Between a servo motor and a planetary gearbox, this hub takes 3.82 N·m at peak and up to 5,000 rpm from the motor shaft to the sun gear, with no play on reversal. From its front face, the datum, the sun's 12.04 mm shank enters 10.5 mm deep; the motor's 14 h6 shaft comes from the rear with its tip at 12 mm, and the motor's boss begins at 37.5. A 25 × 42 × 9 ball bearing sits at 15 to 24, followed by a DIN 471 circlip, and a clamp collar of 17 mm bore at 27 to 36, whose 2 mm pin points inward at 31.5 and ends 7.5 mm from the axis. Up to 12 mm the hub turns inside a 20 mm bore, and from 12.5 to 15 inside a 32 mm one. We build 5,000 a year.

A key would have play, so the rear end is a collet that the collar closes on the shaft. Its wall is 1.5 mm thick, and a 1 mm slit, 8.5 mm long, runs right across it, so both halves can bend inward.

The hub is turned from 42CrMo4. Journal, collet and both bores are cut in one setting, so that sun and motor shaft run true to the bearing; journal and bores are then ground. The shaft bore is 25 mm deep and leaves 1 mm in front of the shaft's tip.

The nose is 19 mm across: 0.5 mm clear of the bore round it, with 3.5 mm of wall to hold the pressed sun. A 29 mm flange, 2 mm thick, stops the bearing in front, and a groove behind it takes the circlip. A 2.3 mm hole receives the collar's pin with play, so the pin keeps the collar in place but does not hinder clamping.

CAD program (CadQuery, mm):

```python
"""Input hub."""

from math import hypot
import cadquery as cq

BEARINGS = {"6005": (25, 47, 12), "6805": (25, 37, 7), "6905": (25, 42, 9), "6202": (15, 35, 11), "6000": (10, 26, 8)}
SEAT_FIT = 0.01
SLIP_FIT = 0.02
LEAD_IN, EDGE_BREAK = 0.5, 0.3
HUB_BEARING = 43
CLAMP_STATION = 59.5
SUN_W = 16
SUN_SHANK_D = 12
JOURNAL_D = 25
WINDOW_FRONT = 12
HUB_NOSE_D, HUB_FLANGE_D, HUB_FLANGE_T, COLLET_D, COLLET_SLIT, COLLET_DEPTH = 19, 29, 2, 17, 1, 25
HUB_CLIP_D = 23.9
HUB_CLIP_GROOVE = 1.3
COLLAR_W = 9
COLLET_HOLE_D = 2.3
MOTOR_SHAFT_D = 14
HUB_FRONT, COLLAR_FRONT = WINDOW_FRONT + SUN_W, CLAMP_STATION - COLLAR_W / 2


def chamfered(corners):
    """(diameter, z) points of a turned outline; a third number in a corner is its chamfer."""
    points = []
    for k, (d, z, *chamfer) in enumerate(corners):
        if not chamfer:
            points.append((d, z))
            continue
        for near in (corners[k - 1], corners[(k + 1) % len(corners)]):
            share = chamfer[0] / hypot((near[0] - d) / 2, near[1] - z)
            points.append((d + (near[0] - d) * share, z + (near[1] - z) * share))
    return points


def half_section(outside, bore):
    """The section of a turned piece; outside and bore are both listed from front to rear."""
    points = [(d / 2, z) for d, z in chamfered(outside + bore[::-1])]
    return cq.Workplane("XZ").polyline(points).close()


def from_origin(origin, corners):
    return [(d, z - origin, *chamfer) for d, z, *chamfer in corners]


def groove(d, floor_d, z, width):
    return [(d, z), (floor_d, z), (floor_d, z + width), (d, z + width)]


HUB_L = COLLAR_FRONT + COLLAR_W - HUB_FRONT
HUB_OUTSIDE = from_origin(HUB_FRONT, [
    (HUB_NOSE_D, HUB_FRONT, LEAD_IN), (HUB_NOSE_D, HUB_BEARING - HUB_FLANGE_T), (HUB_FLANGE_D, HUB_BEARING - HUB_FLANGE_T, EDGE_BREAK), (HUB_FLANGE_D, HUB_BEARING, EDGE_BREAK),
    (JOURNAL_D + SEAT_FIT, HUB_BEARING), *groove(JOURNAL_D + SEAT_FIT, HUB_CLIP_D, HUB_BEARING + BEARINGS["6905"][2], HUB_CLIP_GROOVE),
    (JOURNAL_D + SEAT_FIT, COLLAR_FRONT, LEAD_IN), (COLLET_D - SLIP_FIT, COLLAR_FRONT), (COLLET_D - SLIP_FIT, COLLAR_FRONT + COLLAR_W, EDGE_BREAK)])
HUB_BORE = [(SUN_SHANK_D, 0, EDGE_BREAK), (SUN_SHANK_D, HUB_L - COLLET_DEPTH), (MOTOR_SHAFT_D, HUB_L - COLLET_DEPTH), (MOTOR_SHAFT_D, HUB_L, LEAD_IN)]
COLLET_SLIT_L = COLLAR_W - 0.5

collet_hole = (
    cq.Workplane("YZ", origin=(0, 0, CLAMP_STATION - HUB_FRONT))
    .circle(COLLET_HOLE_D / 2)
    .extrude(COLLET_D / 2)
)
collet_slit = (
    cq.Workplane("XY", origin=(0, 0, HUB_L))
    .rect(JOURNAL_D, COLLET_SLIT)
    .extrude(-COLLET_SLIT_L)
)

hub = (
    half_section(HUB_OUTSIDE, HUB_BORE)
    .revolve(360, (0, 0, 0), (0, 1, 0))
    .cut(collet_hole)
    .cut(collet_slit)
)

result = hub
```
